This part guides the shielding gas round a MIG torch's contact tip and is the first thing to touch the work. Distances run forward from the shoulder of the seat it screws onto.

- Seat: outside thread M22 x 1, from 0 to 8 mm; shoulder Ø25.
- A loose ceramic insulator has a flange of Ø20.5 from 8 to 10 mm. This part must hold it against the seat.
- Contact tip: Ø10 from 13 to 27 mm, then narrowing to Ø6 at its end, 34 mm. Its holder, behind it, is Ø12.5. Gas must flow all round both, and this part must never touch them.
- No more than Ø30, and slimmer at the mouth, to reach into corners.
- Push on the mouth: 100 N from any side.
- Arc heat and aluminium spatter, which has to come off again.
- 500 a year, without spares.

Arc heat has to flow back into the seat, so the nozzle is copper. Five micrometres of nickel make it easier to knock spatter off. It is round throughout and turned from bar.

The outside is Ø24.5, close to the seat's. A bevel 1 mm long takes it to Ø23.5, and over the last 14 mm it tapers to Ø19. The bore narrows with it from 18.5 to 15 mm. That keeps 4.5 mm round the tip's end and leaves 2 mm of wall at the mouth, which is rounded on the outside.

Past the thread's relief, at 10 mm, the bore steps in from 22.2 to 18.5 mm. This step catches the ceramic's flange and clamps it against the seat as the nozzle is screwed on. For that, the rear face stands 0.5 mm short of the seat's shoulder. If both met at the same moment, ±0.1 mm on each of the three lengths (seat, flange and nozzle) could leave the ceramic up to 0.3 mm loose. With the gap, the step always bears first, and 0.2 to 0.8 mm stays open at the shoulder. The heat goes back through the thread, whose flanks the clamping presses together.

The relief is the thinnest place, with 1.15 mm of wall. A push of 100 N at the mouth, 25 mm away, gives about 5 MPa there. The nozzle ends level with the tip.

CAD program (build123d, mm):

```python
"""Nozzle; z runs forward along the wire, and the seat's shoulder is at z = 30."""

from math import radians, sin, tan
from build123d import *

SEAT_S = (16, 30, 38)
NOZZLE_M = 22
NOZZLE_D = 24.5
NOZZLE_TAPER = 50
NOZZLE_END = (19, 64)
NOZZLE_BORE = 15
NOZZLE_GAP = 0.5  # from the seat's shoulder to the rear face, so that the step bears on the ceramic first


def outline(corners, plane=Plane.XY):
    """A closed sketch through corners (x, y); a third number rounds the corner, or chamfers it if negative."""
    ends = []
    for k, corner in enumerate(corners):
        here, size = Vector(*corner[:2]), corner[2] if len(corner) > 2 else 0
        back, on = ((Vector(*corners[i % len(corners)][:2]) - here).normalized() for i in (k - 1, k + 1))
        half = radians(back.get_angle(on)) / 2
        run = size / tan(half) if size > 0 else -size
        ends.append((here + back * run, here + (back + on).normalized() * (size / sin(half) - size) if size > 0 else None, here + on * run))
    with BuildSketch(plane) as sketch:
        with BuildLine():
            for (start, middle, end), following in zip(ends, ends[1:] + ends[:1]):
                if middle is not None:
                    ThreePointArc(start, middle, end)
                elif (end - start).length > 1e-6:
                    Line(start, end)
                if (following[0] - end).length > 1e-6:
                    Line(end, following[0])
        make_face()
    return sketch.sketch


def half_section(corners):
    """The sketch of a round piece, from corners (diameter, z)."""
    return outline([(c[0] / 2, *c[1:]) for c in corners], Plane.XZ)


(start, thread), (mouth, end) = SEAT_S[1:], NOZZLE_END
with BuildPart() as part:
    revolve(half_section([(NOZZLE_M, start + NOZZLE_GAP), (NOZZLE_D, start + NOZZLE_GAP, -0.3), (NOZZLE_D, NOZZLE_TAPER - 1), (NOZZLE_D - 1, NOZZLE_TAPER), (mouth, end, 1), (NOZZLE_BORE, end), (18.5, NOZZLE_TAPER), (18.5, thread + 2),
                          (NOZZLE_M + 0.2, thread + 2), (NOZZLE_M + 0.2, thread), (NOZZLE_M, thread)]), Axis.Z)

result = part.part
```
